- Soft tip used in two places: four under a 44 g quadcopter, and one on its display stand, where a remote leans on it.
- Datum: the flat face that it seats against.
- Hole: 2.4 mm, through a 1.1 mm thick plastic floor, the same in both places.
- Seat: 6.8 mm across on the aircraft, less two opposite notches in its edge, 1.6 mm wide and 1.1 mm deep; 7.2 mm on the stand.
- Behind the floor: 4.4 mm of width at the tightest. Stay within 0.7 mm of height, since motor leads pass there.
- In front: 3 mm tall, which sets the aircraft's ground clearance and the remote's lean.
- Loads: landings and 1 m falls; up to 1.3 N from the remote, whose back meets the tip 35 degrees off square and must not slip.
- Fitted by hand, without adhesive.
- 100,000 a year.

Grip and cushioning ask for natural rubber. It is compression moulded and parted at the shoulder, where the part is widest.

The stem is 2.4 mm across and fills the hole. Behind the 1.1 mm floor a bead stands out 0.3 mm all round. It squeezes from 3.0 to 2.4 mm on the way in, which rubber does under a thumb, and it also strips out of the mould without a split core. The bead's end tapers to find the hole and stands only 0.55 mm inside, clear of the leads.

Outside, a cone runs from 6.6 mm at the shoulder, just inside the edges of both seats and across the aircraft's two notches, to a small tip 3 mm out. The tip is rounded to a 1.4 mm radius. The remote's back, tilted by 35 degrees, therefore touches the round and not an edge, so the same piece works upright and leaning.

The part in build123d (millimetres):

```python
"""Foot. Its bead snaps through the floor that it seats against, at z = 0; the tip points to -z."""

from build123d import *

POD_END_R = 3.4
POD_FLOOR = 1.1
FOOT_H, FOOT_TIP_R, FOOT_STEM_D, FOOT_BEAD = 3, 0.9, 2.4, 0.3


def turned(*corners):
    """A solid of revolution about Z from corners (r, z), or (r, z, fillet radius)."""
    with BuildPart() as part:
        with BuildSketch(Plane.XZ) as section:
            Polygon(*[c[:2] for c in corners], align=None)
            for r, z, radius in (c for c in corners if len(c) == 3):
                fillet(section.vertices().sort_by_distance((r, z, 0))[0], radius)
        revolve(axis=Axis.Z)
    return part.part


stem = FOOT_STEM_D / 2
with BuildPart() as foot:
    add(turned((0, -FOOT_H), (FOOT_TIP_R, -FOOT_H, 1.4), (POD_END_R - 0.1, 0), (stem, 0), (stem, POD_FLOOR), (stem + FOOT_BEAD, POD_FLOOR), (stem + FOOT_BEAD, POD_FLOOR + 0.15), (stem - 0.3, POD_FLOOR + 0.55), (0, POD_FLOOR + 0.55)))

result = foot.part
```
